Four posts stand in the corners of a robot's control box and take the pull of its two carrying handles down to the deck. That makes 800 a year.

Datum: the post's centre line on the deck, Y toward the box's outer side.
- The box's 2 mm side wall has its inner face at Y = 12.5.
- A handle end meets the wall from outside, 92 mm above the deck. It has an M8 thread.
- The lid's underside is 112 mm above the deck, and the lid is screwed on from above.
- The deck is 3 mm sheet. Under it an 8 mm wall fills Y = -0.5 to 7.5, so nothing can stick out below there.

Someone may lift the whole robot by one handle: 650 N over two posts. The pull acts 48 mm outside the post's outer face. Inside the box it is dry.

Each post takes 325 N upward, well outside its own foot, so it wants to tip about its inner lower edge. The deck bolt has to hold that.

The wall below decides where the bolt can go. An M6 head is 10 mm across, so I set the bolt at Y = -6.5, where the head clears the wall by 1 mm. That is only 6 mm from the tipping edge. If the lid gave no help, the bolt would pull 325 × 73 / 6 = 4.0 kN, under half of what a stainless M6 stands.

I saw the post from 25 mm square 6061 bar, 112 mm long, drill and tap it in a jig, and anodise it. The section leaves 3 mm beside the M6 thread and 8 mm on each side of the handle's hole.

That hole is 9 mm and goes right through at 92 mm, so an M8 screw from inside draws the handle against the wall. An M4 thread in the top holds the lid. It is 10 mm deep and ends above the cross hole.

The model, in CadQuery:

```python
"""Post."""

import math
import cadquery as cq

PITCH = {3: 0.5, 4: 0.7, 5: 0.8, 6: 1, 8: 1.25, 12: 1.75}
CLEAR = {3: 3.4, 4: 4.5, 5: 5.5, 6: 6.6, 8: 9}
DECK = 195
SKIN = 2
BOX_TOP = 309
HANDLE_Z = 287
POST, POST_BOLT_IN, POST_THREADS = 25, 6.5, (16, 10)


def tapped(m, depth, point, up=1):
    """Blind thread, drilled three pitches deeper, with the drill's point; up is the Z direction its face looks along."""
    r = (m - PITCH[m]) / 2
    drilled = depth + 3 * PITCH[m]
    tip = drilled + r / math.tan(math.radians(59))
    return (
        cq.Workplane("XZ", origin=point)
        .polyline([
            (0, 0),
            (m / 2, 0),
            (m / 2, -up * depth),
            (r, -up * depth),
            (r, -up * drilled),
            (0, -up * tip),
        ])
        .close()
        .revolve(360, (0, 0, 0), (0, 1, 0))
    )


BOX_WALL_TOP = BOX_TOP - SKIN


def make_post():
    """Takes a handle's pull down to the deck; +Y is its outer side"""
    height = BOX_WALL_TOP - DECK
    handle_hole = (
        cq.Workplane("XZ", origin=(0, 0, HANDLE_Z - DECK))
        .circle(CLEAR[8] / 2)
        .extrude(POST, both=True)
    )
    return (
        cq.Workplane("XY")
        .box(POST, POST, height, centered=(True, True, False))
        .cut(handle_hole)
        .cut(tapped(6, POST_THREADS[0], (0, -POST_BOLT_IN, 0), up=-1))
        .cut(tapped(4, POST_THREADS[1], (0, 0, height)))
    )


result = make_post()
```
